This part holds one 22 x 58 fuse (22.2 diameter, caps 16.2 long) and swings it 50° out of its contacts. Datum is the pivot. Shut, the fuse leans 20° forward, its axis 15.5 mm behind the pivot and its lower end 23 below. Distances behind, in front, above and below are taken square to the fuse and along it, not level and plumb.

The housing walls stand 29 apart, with 8.3 mm bearing holes 3.5 long. Flat jaws 12 wide, 22.2 apart, grip the caps at 29 above the pivot (opening forward) and 19.3 below (opening rearward); their bars pass 13.3 from the fuse's axis. On each wall, two 4 mm pegs 36 from the pivot, rearward at 3.3° and 46.7° above horizontal, must hold it shut and open. They start 6.5 from the middle.

A lamp board, 24.4 x 27 x 1, drops in from above, rear face 1.6 in front of the pivot; an 18 x 5.3 window enters from the front. Pins 3 x 16 link neighbours 36 apart. Users pull up to 120 N. 690 V, fingers nearby; 120,000 a year.

The detent has to flex and the cradle has to insulate, so I choose glass-filled flame-retardant nylon, injection moulded. The tool parts at the middle of the width. One slide draws the fuse's bore and the lamp pocket upward, and another forms the window's opening.

The cradle is a tube of 13 mm outer radius, inside the 13.3 that the bars leave. Its bore is 22.6 mm at the bottom and widens upward with draft. Where the jaws pass, the tube is flattened to 20.6 mm, so each cap stands 0.8 mm proud on both sides. Between the two contacts the wall stays closed, which keeps fingers and the swung-out caps away from the jaws.

Hollow 8 mm stubs turn in the walls. The detent is an arm 1.2 mm thick and 15 mm long, whose bump overlaps each peg by 0.7 mm. Its strain is 1.5 × 1.2 × 0.7 / 15² = 0.6%, low enough for repeated use.

The model, in CadQuery:

```python
"""Carrier, drawn about its pivot with the fuse upright: x rearward, y up along the fuse, z along the pivot from the middle.

In the housing it leans 20 degrees forward. PIVOT, and the outlines and link hole placed by upright, are measured
from the rail's face (forward is negative) and from the housing's lower end.
"""

import math
import cadquery as cq

PITCH = 36
WALL = 1.6
DRAFT = 0.5
PLAY = 0.2
HALF = PITCH / 2
BROW = -65
RAIL_Z = 73
NOSE_LOW, NOSE_TOP = RAIL_Z - 22.5, RAIL_Z + 22.5  # DIN 43880 nose, 45 high
BROW_LOW = 88.5
CORNER_R = 0.5
PIVOT, STUB_R, STUB_HOLE = (-37, 46.5), 4, (3.5, 17.2)
TILT = 20
CARRIER_HALF, FACE, KNEE, GRIP, GRIP_LOW = 14.3, -53.5, 66, -70, 81
GRIP_OUTLINE = [(GRIP, NOSE_TOP, 0.5), (GRIP, 91), (GRIP + 1, 90.6), (GRIP + 1, 86.2), (GRIP, 85.8), (GRIP, GRIP_LOW, 0.5),
                (-63, GRIP_LOW), (-63.3, 85.5), (BROW - 0.15, BROW_LOW), (BROW - 0.15, 90.5), (-68, NOSE_TOP)]
FACE_OUTLINE = [(FACE, NOSE_LOW + PLAY), (-30, NOSE_LOW + PLAY), (-30, 95), (-64.5, 95), (-64.5, 82.5), (FACE, KNEE)]
LINK_AT = (-66.5, 83.8)
LINK_D = 3
LINK_L = 16
FUSE_D = 22.2
FUSE_L = 58
FUSE_U, FUSE_LOW = 15.5, -23
FUSE_R = FUSE_D / 2
WINDOW, WINDOW_HALF = (24.7, 30.2), 9.2
CRADLE_R, RING_R, FLAT_HALF, STRAP_HALF, SADDLE_HALF = 13, 25, 10.3, 8, 7
HEEL, TUBE_TOP, STRAP_TOP = -18, 27, 33
JAW_WAYS = (6, 6.6)  # half widths of the windows that bare the lower and the upper cap
WEB, BACK, BOX_LOW, SHIELD_R = 1.2, (0.6, 3), 10, 48  # under BOX_LOW it swings clear of a cover plate 44 to 46 from the rail
POCKET_FRONT, POCKET_FLOOR, POCKET_TOP = -5.2, 11.2, 58
CORINGS = ([(-11.7, 11.6), (-6.7, 11.6), (-6.7, 21), (-8.2, 21)], [(-9.1, 32), (-6.9, 32), (-6.9, 45.7), (-10, 45), (-11.3, 41)])
CHANNEL_FLOOR, CHANNEL_LOW, CHANNEL_HALF = 2.6, -11, 1.8  # for the lamp contacts
COLLAR = (-11.5, -8.5)
COLLAR_U = 28
ARM_T, ARM_ROOT, ARM_HALF = 1.2, 3.5, 9  # detent arm
BUMP_AT = 33.5
BUMP_R = 1.2
BOARD, BOARD_T, BOARD_U, BOARD_GUIDE = (24.4, 27), 1, -1.6, 1.2
BUMP = (BUMP_AT * math.cos(math.radians(TILT)), -BUMP_AT * math.sin(math.radians(TILT)))
XY = cq.Location()
YZ = cq.Location(cq.Plane.named("YZ"))
ZX = cq.Location(cq.Plane.named("ZX"))


def outline(points, z, inset=0):
    """A closed wire through counterclockwise points, moved inwards by inset; a third number rounds that corner."""
    corners = [cq.Vector(p[0], p[1], z) for p in points]
    stops = []
    for i, corner in enumerate(corners):
        come = (corner - corners[i - 1]).normalized()
        go = (corners[(i + 1) % len(corners)] - corner).normalized()
        turn = come.cross(go).z
        corner = corner + (go - come) * (inset / turn)
        reach = 0
        if len(points[i]) == 3:
            reach = (points[i][2] - math.copysign(1, turn) * inset) * math.tan(come.getAngle(go) / 2)
        stops.append((corner - come * reach, come, corner + go * reach, reach))
    edges = []
    for i, (first, come, last, reach) in enumerate(stops):
        if reach:
            edges.append(cq.Edge.makeTangentArc(first, come, last))
        edges.append(cq.Edge.makeLine(last, stops[(i + 1) % len(stops)][0]))
    return cq.Wire.assembleEdges(edges)


def bar(x0, x1, y0, y1):
    return [(x0, y0), (x1, y0), (x1, y1), (x0, y1)]


def drafted(points, start, end, lean=DRAFT, place=XY):
    """Lofts the outline from start, where it has its size, to end; it narrows on the way, or widens if lean is negative."""
    inset = abs(end - start) * math.tan(math.radians(lean))
    prism = cq.Solid.makeLoft([outline(points, start), outline(points, end, inset)], True)
    return cq.Workplane(obj=prism.moved(place))


def drafted_round(center, radius, start, end, lean=DRAFT, place=XY):
    """The same for a circle."""
    inset = abs(end - start) * math.tan(math.radians(lean))
    cone = cq.Solid.makeCone(radius, radius - inset, abs(end - start),
                             cq.Vector(center[0], center[1], start), cq.Vector(0, 0, end - start))
    return cq.Workplane(obj=cone.moved(place))


def carrier_hollow():
    """The fuse's bore and the lamp pocket, both open at the top."""
    inner = CARRIER_HALF - WALL - PLAY
    hollow = drafted(bar(-inner, inner, POCKET_FRONT, BACK[0]), POCKET_FLOOR, POCKET_TOP, -DRAFT, ZX)
    for low, high in ((POCKET_FRONT - 1, BOARD_U - BOARD_T - 0.1), (BOARD_U + 0.1, BACK[1])):
        for left, right in ((inner - BOARD_GUIDE, HALF), (-HALF, BOARD_GUIDE - inner)):
            hollow = hollow.cut(drafted(bar(left, right, low, high), POCKET_FLOOR, POCKET_FLOOR + BOARD[1], place=ZX))
    hollow = hollow.union(drafted_round((0, FUSE_U), FUSE_R + PLAY, FUSE_LOW, POCKET_TOP, -DRAFT, ZX))
    for floor, low, half in ((CHANNEL_FLOOR, CHANNEL_LOW, CHANNEL_HALF), (BOARD_U, POCKET_FLOOR, CHANNEL_HALF + 0.3)):
        hollow = hollow.union(drafted(bar(-half, half, floor, FUSE_U), low, POCKET_TOP, -DRAFT, ZX))
    return hollow


def window_opening():
    return drafted(bar(*WINDOW, -WINDOW_HALF + 0.1, WINDOW_HALF - 0.1), POCKET_FRONT, -3 * HALF, -DRAFT, YZ)


upright = cq.Location((0, 0, 0), (0, 0, 1), -TILT) * cq.Location((-PIVOT[0], -PIVOT[1], 0))
floor, rear, ring_low = FUSE_LOW - WALL, FUSE_U + CRADLE_R, CHANNEL_LOW - WALL

# Cradle: a tube, flattened where the jaws pass. Open, its wall keeps 8 of air between them and the fuse, and fingers out
ring = drafted_round((0, 0), RING_R, 0, CARRIER_HALF).intersect(
    drafted(bar(0, rear, ring_low, RING_R + 1), 0, CARRIER_HALF)
)
lower, upper = JAW_WAYS
front_flat = [(0, floor), (FUSE_U + 3, floor), (FUSE_U + 3, FUSE_LOW), (FUSE_U - lower, FUSE_LOW),
              (FUSE_U - lower, 0), (FUSE_U - upper, 0), (FUSE_U - upper, TUBE_TOP), (0, TUBE_TOP)]
rear_flat = [(FUSE_U + lower, HEEL), (rear + 1, HEEL), (rear + 1, TUBE_TOP),
             (FUSE_U + upper, TUBE_TOP), (FUSE_U + upper, 0), (FUSE_U + lower, 0)]
strap = drafted(bar(FUSE_U, rear + 1, TUBE_TOP - 1, STRAP_TOP), 0, STRAP_HALF)
tube = cq.Workplane("XZ", origin=(FUSE_U, 0, 0)).circle(CRADLE_R).extrude(FUSE_L, both=True)
carrier = (
    ring
    .union(drafted(front_flat, FLAT_HALF, 0, -DRAFT))
    .union(drafted(rear_flat, FLAT_HALF, 0, -DRAFT))
    .union(strap)
    .intersect(tube)
)
spine = drafted(bar(WEB, FUSE_U, ring_low, 0), 0, CHANNEL_HALF + WALL)
saddle = drafted(bar(WEB, FUSE_U, 0, TUBE_TOP), 0, SADDLE_HALF)
carrier = carrier.union(spine).union(saddle)

# Lamp box: it rises to the roof, and shields the cap until the jaws have let go
box = (
    drafted(bar(-2 * HALF, BACK[1], BOX_LOW, SHIELD_R + 1), CARRIER_HALF, 0, -DRAFT)
    .intersect(drafted_round((0, 0), SHIELD_R, CARRIER_HALF, 0, -DRAFT))
    .intersect(drafted(FACE_OUTLINE, CARRIER_HALF, 0, -DRAFT, upright))
)
for coring in CORINGS:
    box = box.cut(drafted(coring, CARRIER_HALF, 0))
box = (
    box
    .union(drafted(bar(WEB, BACK[1], 0, BOX_LOW + 1), CARRIER_HALF, 0, -DRAFT))
    .union(drafted_round((0, 0), STUB_R, CARRIER_HALF, 0, -DRAFT))
    .union(drafted(bar(0, FUSE_U, -WALL / 2, WALL / 2), CARRIER_HALF, 0, -DRAFT))
    .union(drafted(bar(FUSE_U, COLLAR_U, *COLLAR), CARRIER_HALF, 0, -DRAFT))
)
carrier = carrier.union(box)

# Detent arm: its bump snaps past one peg when shut and another when open
arm_outline = [(FUSE_U, ARM_ROOT), (BUMP[0] - ARM_T / 2, ARM_ROOT, CORNER_R), (BUMP[0] - ARM_T / 2, BUMP[1]),
               (BUMP[0] + ARM_T / 2, BUMP[1]), (BUMP[0] + ARM_T / 2, ARM_ROOT + 2), (FUSE_U, ARM_ROOT + 2)]
arm = drafted(arm_outline, ARM_HALF, 0, -DRAFT).union(drafted_round(BUMP, BUMP_R, ARM_HALF, 0, -DRAFT))
carrier = carrier.union(arm)

stub = drafted_round((0, 0), STUB_R, CARRIER_HALF, HALF - PLAY)
stub_hole = drafted_round((0, 0), STUB_HOLE[0] / 2, HALF, HALF - STUB_HOLE[1])
carrier = carrier.union(stub).cut(stub_hole)

grip = drafted(GRIP_OUTLINE, HALF - 0.1, 0, -DRAFT, upright)
link_hole = cq.Workplane("XY", origin=(*LINK_AT, HALF)).circle(LINK_D / 2).extrude(-(LINK_L / 2 + 0.1))
link_coring = drafted_round(LINK_AT, LINK_D / 2 - 0.1, HALF - LINK_L / 2, 0, 2 * DRAFT, upright)
carrier = carrier.union(grip).cut(cq.Workplane(obj=link_hole.val().moved(upright))).cut(link_coring)

carrier = carrier.mirror("XY", union=True).cut(carrier_hollow()).cut(window_opening())

result = carrier
```
